Between the base and torso of a social robot, this part closes the top of the base and houses a laser scanner. Heights are from the floor, y runs rearward from the robot's middle, and x sideways.

- It hangs under a flat deck at 555 mm, with screws from above at x ±45, y -92 and 78. The deck has a notch for the scanner, x ±62, back to y -100. Air for the computer in the torso passes through windows in the deck; the rear one is at x ±34, y 44 to 90.
- Base covers, 3 mm thick, end below it at 539 mm. There they are 367 mm wide and run from y -160 to 122.
- Four frame posts and the cables pass within x ±135, y -82 to 48.
- Scanner: 160 g, 50 x 50 x 37 mm, standing at 509 mm with its centre at y -122. It has M3 threads below at two opposite corners and a 40 mm turret up to 579 mm.
- The scan at 567 mm needs 10 mm of free height and 140 degrees forward.
- The torso has an arch of 65 mm radius round the scanner.
- Ten a year, indoors.

One piece has to be lid, scanner cradle and hood, with undercuts on several sides. Sintered PA12 makes that without a tool, and paint matches it to the covers.

The rim continues the outline of the base covers from 539.4 mm up. A 2.5 mm tongue reaches 8 mm down inside them and keeps the edges in line. The top is 6 mm thick, with an opening of 278 x 136 mm for posts and cables. Four bosses, 10 mm deep, take thread-forming screws from the deck. As drawn, the top covers the deck's rear air window from y 52 on, 38 of its 46 mm. Before it is made, the opening must be extended there, at x ±34 back to y 90, which stays clear of the bosses.

The scanner stands in a cradle with a 4 mm floor and 4 mm sides, open to the rear so that it slides in. Over the turret rises a hood of 60 mm radius, 5 mm inside the torso's arch, with a 2.5 mm wall. Its slot is 112 mm wide and 12 mm high, from 561 to 573 mm, and gives the scan about 160 degrees.

The part in build123d (millimetres):

```python
"""Waist cap. The top of the base, with the hood and cradle of the laser scanner."""

import math
from functools import cache
from build123d import *

Y = Vector(0, 1, 0)
Z = Vector(0, 0, 1)
BELOW = (Align.CENTER, Align.CENTER, Align.MAX)
BOTH = (1, -1)
CLEAR = {2: 2.4, 2.5: 2.9, 3: 3.4, 4: 4.5, 5: 5.5, 6: 6.6, 8: 9}  # clearance holes
PILOT = {2.2: 1.7, 2.9: 2.2}  # holes for thread-forming screws
SKIN, WALL, DRAFT = 3, 2.5, 3  # formed covers, printed shells, and the draft of formed walls
WAIST_Z, WAIST_T = 561, 6
BASE_FRONT, BASE_BACK, PARTING_Y = -160, 122, -25
BASE_Z, LEDGE_Z, CAP_Z = 190, WAIST_Z - WAIST_T, 539
FLANK_X, EAVE_Z, EAVE_SLOPE, LEDGE_X, FENDER_SLOPE = 218, 348, 31, 172, 54
BASE_DRAFT, FENDER_TAPER, BASE_EDGE = DRAFT, 16, 15
HOOD_R, HOOD_Y, HOOD_DEPTH, SCAN_SLOT = 60, -118, 40, (112, 12)
SCANNER_Y, SCANNER_Z, SCANNER_HOLES = -122, 509, [(-20, -20), (20, 20)]
CAP_SCREWS = [(x, y) for x in (-45, 45) for y in (-92, 78)]


def sin(degrees):
    return math.sin(math.radians(degrees))


def cos(degrees):
    return math.cos(math.radians(degrees))


def facing(point, way, x_dir=None):
    """A place whose z points that way."""
    return Plane(point, x_dir=x_dir, z_dir=way).location


def on_face(points, z, way=1):
    """Places on a level face, looking up or down."""
    return [facing((x, y, z), Z * way) for x, y in points]


def block(x, y, z, mode=Mode.ADD):
    """A box between two x, two y and two z."""
    with Locations((min(x), min(y), min(z))):
        Box(abs(x[1] - x[0]), abs(y[1] - y[0]), abs(z[1] - z[0]), align=Align.MIN, mode=mode)


def patch(x, y, radius=0, mode=Mode.ADD):
    """A rectangle between two x and two y."""
    with Locations((sum(x) / 2, sum(y) / 2)):
        size = abs(x[1] - x[0]), abs(y[1] - y[0])
        RectangleRounded(*size, radius, mode=mode) if radius else Rectangle(*size, mode=mode)


def drill(spots, d, depth):
    with Locations(*spots):
        Cylinder(d / 2, depth, align=BELOW, mode=Mode.SUBTRACT)


@cache
def base_body(end, inset=0, top=LEDGE_Z, end_draft=0, past=0):
    """The front (end -1) or rear (1) half of the base's skin, or of what lies inset under it."""
    depth = abs((BASE_FRONT, BASE_BACK)[end > 0] - PARTING_Y) - inset
    taper = FENDER_TAPER if end > 0 else BASE_DRAFT

    def wall(x, z, toward, lean):
        """A drafted face through (x, z) on the parting, whose outside looks toward that angle."""
        return Plane((x, PARTING_Y, z), z_dir=(cos(toward) * cos(lean), end * sin(lean), sin(toward) * cos(lean))).offset(-inset)

    def slab(*faces):
        with BuildPart() as part:
            block((0, 400), (PARTING_Y - end * past, PARTING_Y + end * depth), (0, 700))
            for face in (*faces, wall(LEDGE_X, LEDGE_Z, 90 - FENDER_SLOPE, taper), wall(0, top, 90, end_draft), wall(0, BASE_Z - 35, -90, end_draft)):
                split(bisect_by=face, keep=Keep.BOTTOM)
        return part.part

    trunk, fender = slab(wall(FLANK_X, EAVE_Z, 0, BASE_DRAFT)), slab(wall(FLANK_X, EAVE_Z, EAVE_SLOPE - 90, BASE_DRAFT))
    with BuildPart() as body:
        add([trunk, fender])
        mirror(about=Plane.YZ)
        for level, radius in ((0, 25 - inset), (1, 6 + inset), (2, 20 - inset), (3, 25 - inset)):
            lengthwise = body.edges().filter_by(lambda edge: edge.bounding_box().size.Y > depth - 1 and is_corner(body.part, edge))
            fillet(lengthwise.group_by(Axis.Z)[0], radius)
        fillet(body.faces().sort_by(Axis.Y)[-1 if end > 0 else 0].edges(), BASE_EDGE - inset)
    return body.part


def is_corner(part, edge):
    """Whether the two faces at this edge meet at an angle."""
    point = edge.position_at(0.5)
    a, b = [face.normal_at(point) for face in part.faces() if any(edge.is_same(own) for own in face.edges())]
    return a.get_angle(b) > 1


def hood_body(inset):
    with BuildPart() as hood:
        with BuildSketch(Plane.XY.offset(LEDGE_Z)):
            with Locations((0, HOOD_Y)):
                Ellipse(HOOD_R - inset, HOOD_DEPTH - inset)
            patch((0, HOOD_R), (HOOD_Y, BASE_FRONT - 10), mode=Mode.INTERSECT)
            patch((0, HOOD_R - inset), (HOOD_Y, HOOD_Y + 14))
        revolve(axis=Axis((0, 0, LEDGE_Z), -Y), revolution_arc=180)
        if not inset:
            extrude(hood.faces().filter_by(Plane.XY), amount=SKIN)
    return hood.part


with BuildPart() as cap:
    add([base_body(end) for end in BOTH])
    split(bisect_by=Plane.XY.offset(CAP_Z + 0.4))
    with BuildPart():
        add([base_body(end, SKIN + 0.5) for end in BOTH])
        block((-400, 400), (-400, 400), (CAP_Z - 8, CAP_Z + 1), Mode.INTERSECT)
    add([base_body(end, 2 * SKIN) for end in BOTH], mode=Mode.SUBTRACT)
    with BuildSketch(Plane.XY.offset(CAP_Z)):
        patch((-139, 139), (-84, 52), 4)
    extrude(amount=30, mode=Mode.SUBTRACT)
    for inset, mode in ((0, Mode.ADD), (WALL, Mode.SUBTRACT)):
        add(hood_body(inset), mode=mode)
    block((-SCAN_SLOT[0] / 2, SCAN_SLOT[0] / 2), (HOOD_Y - 8, BASE_FRONT), (WAIST_Z, WAIST_Z + SCAN_SLOT[1]), Mode.SUBTRACT)
    block((-30, 30), (SCANNER_Y - 26, SCANNER_Y + 26), (SCANNER_Z - 4, LEDGE_Z - 2 * SKIN + 1))  # cradle
    block((-26, 26), (SCANNER_Y - 27, SCANNER_Y + 27), (SCANNER_Z, LEDGE_Z - 2 * SKIN), Mode.SUBTRACT)
    block((-22, 22), (SCANNER_Y - 22, -80), (CAP_Z, LEDGE_Z + 1), Mode.SUBTRACT)
    drill(on_face([(x, SCANNER_Y + y) for x, y in SCANNER_HOLES], SCANNER_Z), CLEAR[3], 4)
    with Locations(*on_face(CAP_SCREWS, LEDGE_Z)):
        Cylinder(4, 10, align=BELOW)
    drill(on_face(CAP_SCREWS, LEDGE_Z), PILOT[2.9], 10)

result = cap.part
```
